At each end of a sack gripper, 437 mm from its middle, one piece holds everything that moves there; measured behind and below the tool face's centre, it is welded to a 50 mm square cross member at 150/270 and to a sack plate 192 mm behind that ends 621 below. It carries two 20 mm hook shafts in 23 mm bushes at 320/408 and 445/427, at one end of the gripper two cylinder studs at 575/252 and 200/292, a 25 mm cross tube at 575/252, and a finger rail on three M8 screws at 250, 280 and 510 behind, 498 below. A cylinder works with up to 750 N, 52 mm off this piece's face, the rail brings 340 N from the loaded fingers, and 600 light pieces are needed a year.

Seven points in one plane suggest a branched flat plate, with metal only along the lines between them. It is laser-cut from 6.35 mm S355, and two openings lighten its middle.

The hard case is the cylinder, because it works beside the plate, 55 mm from its middle: 750 × 55 = 41 N m of sideways bending. The upper arm is 49 mm wide, so the stress is 41,000 / 329 = about 125 MPa. S355 bears that nearly three times over.

The studs are located by 16 mm holes and then welded. The 23 mm bush seats are reamed last, in line through both plates, because welding moves the frame and the long shafts would otherwise bind. Two feet reach down to the rail's 9 mm screw holes, where the rail is bolted on and can be replaced.

CAD program (CadQuery, mm):

```python
"""End plate, drawn lying flat: the origin is the tool face's centre, -X runs behind it and -Y below it."""

import math
import cadquery as cq

PLATE_6 = 6.35
CLEARANCE = {4: 4.5, 5: 5.5, 6: 6.6, 8: 9, 10: 11, 12: 13.5, 16: 17.5, 20: 24}
LONG_PIVOT = (-320, -408)
SHORT_PIVOT = (-445, -427)
LONG_STUD, SHORT_STUD = (-575, -252), (-200, -292)
BED_SCREWS = [(x, -498) for x in (-250, -280, -510)]


def outline(points):
    """A closed outline with corners (u, v), or (u, v, radius) where they are rounded."""
    path = cq.Workplane("XY")
    for i, here in enumerate(points):
        before, after = points[i - 1], points[(i + 1) % len(points)]
        p, r = cq.Vector(*here[:2]), here[2] if len(here) > 2 else 0
        a, b = ((cq.Vector(*q[:2]) - p).normalized() for q in (before, after))
        half = a.getAngle(b) / 2
        back = r / math.tan(half)
        start = p + a * back
        path = path.lineTo(start.x, start.y) if i else path.moveTo(start.x, start.y)
        if r:
            middle = p + (a + b).normalized() * (r / math.sin(half) - r)
            end = p + b * back
            path = path.threePointArc((middle.x, middle.y), (end.x, end.y))
    return path.close()


END_PLATE = [(-116, -236, 10), (-184, -236, 10), (-226, -290), (-310, -312, 30), (-484, -298, 30), (-584, -226, 16), (-612, -266, 16), (-502, -348, 30), (-391, -356, 6), (-472, -412, 24),
             (-536, -484, 10), (-536, -520, 14), (-486, -520, 14), (-486, -480, 8), (-298, -480, 8), (-298, -520, 10), (-262, -538), (-226, -538), (-214, -600, 6), (-186, -600, 6), (-186, -420), (-116, -304, 10)]
OPENINGS = [[(-344, -366, 5), (-344, -428, 8), (-322, -460, 5), (-424, -460, 8), (-414, -418)],
            [(-296, -346, 6), (-186, -324, 6), (-220, -414), (-220, -472, 6), (-254, -468, 8), (-296, -412)]]

plate = outline(END_PLATE).extrude(PLATE_6)
for opening in OPENINGS:
    plate = plate.cut(outline(opening).extrude(PLATE_6))

for d, spots in (
    (16, [LONG_STUD, SHORT_STUD]),
    (CLEARANCE[8], BED_SCREWS),
    (23, [LONG_PIVOT, SHORT_PIVOT]),
):
    plate = plate.cut(cq.Workplane("XY").pushPoints(spots).circle(d / 2).extrude(PLATE_6))

result = plate
```
